We need the rear half of a plotter's carriage, 2,000 a year. The carriage rolls along a 20 x 20 beam between two plates, and this one also carries the drive motor.

Take the beam's middle as datum, x along it and y up; the plate's front face is 12.5 mm behind the beam's centre plane.

Upper axles are M5 bolts at (±27, 16). Lower axles sit in eccentrics with 7.9 mm spigots at (±26.2, −16). A NEMA 17 motor is mounted from behind at (0, 30), shaft forward: pilot 22 x 2, M3 threads on a 31 mm square. A second motor fills the space in front above y = 41, its back only 2 mm from this plate. A 6.5 mm cable loom lies level across the rear face and is tied at (14, 72).

If someone lifts the machine by its carriage with the weight centred, each lower axle takes 49 N, shared with the front plate. The belt pulls with up to 42 N.

The second motor's back, 2 mm away, settles how the drive motor is fixed. A button head would nearly fill that gap, so the four M3 holes are countersunk to 6.72 mm. The cone is 1.7 mm deep, which a 3 mm plate takes with 1.3 mm left under the head.

The plate is laser-cut aluminium, and the motor's holes are countersunk in a jig. Its foot, 68 x 46, surrounds the axles. The lower holes are 8.1, so that the eccentrics turn in them; they locate the lower axles here. A neck 44 wide rises in front of the drive motor to y = 52 and stops there, since nothing above needs it.

Only the loom goes higher, so a tab 14 wide runs up one side to y = 81. Two 3.2 holes in it, 7.5 apart one above the other, hold a cable tie round the loom. At 25 N an axle the plate is hardly stressed, so 3 mm is chosen for the countersinks and for stiffness.

The model, in FreeCAD:

```python
"""Rear plate. x and y count from the beam's middle; z = 0 is the plate's rear face, and the beam's centre plane lies at z = 15.5.

The drive motor's screws are countersunk from the front: the second motor's back lies 2 in front of them.
"""

import math
import FreeCAD as App
import Part
from FreeCAD import Vector

PLATE, PLATE_HALF, PLATE_LOW, PLATE_R = 3, 34, 23, 6
AXLE_X = 27
AXLE_Y = 16
M5_HOLE = 5.3
THROW = 0.8
SPIGOT_HOLE = 8.1
MOTOR_HOLES = 31
MOTOR_UP, PILOT_HOLE, M3_HOLE, SUNK_HEAD = 30, 22.3, 3.4, 6.72
LOOM = 6.5
TIE = 1
TIE_HOLE = 3.2
TIE_SPAN = LOOM + TIE
CARRIAGE_TIE = (14, 72)
NECK_HALF = 22
TAB_HALF = 6


def corners(solid, *points):
    """The upright edges of a plate at these points."""
    return [e for e in solid.Edges
            if any(math.dist((e.CenterOfMass.x, e.CenterOfMass.y), p) < 1e-3 for p in points)]


def hole(diameter, x, y):
    return Part.makeCylinder(diameter / 2, PLATE, Vector(x, y, 0))


def truck_plate(upper, radius):
    """A plate round the four axles, with the outline that rises above them."""
    lower = [(-PLATE_HALF, PLATE_LOW), (-PLATE_HALF, -PLATE_LOW), (PLATE_HALF, -PLATE_LOW), (PLATE_HALF, PLATE_LOW)]
    points = [Vector(x, y, 0) for x, y in lower + upper]
    plate = Part.Face(Part.makePolygon(points + points[:1])).extrude(Vector(0, 0, PLATE))
    plate = plate.makeFillet(PLATE_R, corners(plate, *lower))
    plate = plate.makeFillet(radius, corners(plate, *upper))
    return plate.cut([
        hole(M5_HOLE, -AXLE_X, AXLE_Y),
        hole(M5_HOLE, AXLE_X, AXLE_Y),
        hole(SPIGOT_HOLE, THROW - AXLE_X, -AXLE_Y),
        hole(SPIGOT_HOLE, AXLE_X - THROW, -AXLE_Y),
    ])


step, top, (tab_x, tab_y) = PLATE_LOW + 6, MOTOR_UP + NECK_HALF, CARRIAGE_TIE
plate = truck_plate([(NECK_HALF, step), (NECK_HALF, tab_y + 9), (tab_x - TAB_HALF, tab_y + 9), (tab_x - TAB_HALF, top),
                     (-NECK_HALF, top), (-NECK_HALF, step)], 3)

screws = [(x, MOTOR_UP + y) for x in (-MOTOR_HOLES / 2, MOTOR_HOLES / 2) for y in (-MOTOR_HOLES / 2, MOTOR_HOLES / 2)]
seat = [hole(PILOT_HOLE, 0, MOTOR_UP)] + [hole(M3_HOLE, x, y) for x, y in screws]
ties = [hole(TIE_HOLE, tab_x, tab_y + y) for y in (-TIE_SPAN / 2, TIE_SPAN / 2)]
plate = plate.cut(seat + ties)

# 90 degree countersinks: each cone is as high as its radius
sink = SUNK_HEAD / 2
plate = plate.cut([Part.makeCone(0, sink, sink, Vector(x, y, PLATE - sink)) for x, y in screws])

result = plate
Part.show(result)
```
